The upper arm of a subsea manipulator is a pair of parallel cheeks, each 10 mm thick and 82 mm apart inside. They need tying together along their front edges, so that a sideways push of some 200 N at the gripper doesn't rack them.

Distances run from the shoulder axis toward the elbow. The edges are straight and can be tapped from 80 to 260. Two things move between the cheeks:
- the lifting ram, 34 mm thick, swings out through the plane of the edges, as far along as 127;
- the forearm, 66 mm wide, turns about the elbow at 320 and folds through the same plane, as far back as 247.

It must come off to reach the ram. Sea water. Twelve a year.

A bolted plate across both edges turns two loose cheeks into a frame. I make it 180 x 108 mm in 6 mm 6061, laser cut, drilled and anodised. It overhangs the cheeks by 3 mm a side.

The ram decides the outline. A notch 72 mm wide and 52 mm deep opens the shoulder end as far as 132, so the ram swings through it with 5 mm to spare. The same notch at the other end leaves the folding forearm its room, and makes the plate symmetrical: it fits either way round.

What remains is an H. Its 76 mm bar ties the cheeks, and its 18 mm legs run along their edges. Four M5 screws, at 95 and 245, sit at the ends of the legs over the middle of each cheek. Spreading them 150 mm apart is what resists racking.

The part in CadQuery (millimetres):

```python
"""Arm web."""

import cadquery as cq

SIDES = (-1, 1)  # the two cheeks, either side of the arm's middle
PLATE = 10
FORK = 41
WEB_T = 6
WEB_SCREWS = [(x, s * (FORK + PLATE / 2)) for x in (95, 245) for s in SIDES]

notches = (
    cq.Workplane("XY", origin=(170, 0, 0))
    .rarray(180, 1, 2, 1)
    .rect(104, 72)
    .extrude(WEB_T)
    .edges("|Z")
    .fillet(16)
)

result = (
    cq.Workplane("XY", origin=(170, 0, 0))
    .rect(180, 2 * (FORK + PLATE) + 6)
    .extrude(WEB_T)
    .edges("|Z")
    .fillet(5)
    .cut(notches)
    .faces(">Z")
    .workplane(origin=(0, 0, WEB_T))
    .pushPoints(WEB_SCREWS)
    .hole(5.5, WEB_T)
)
```
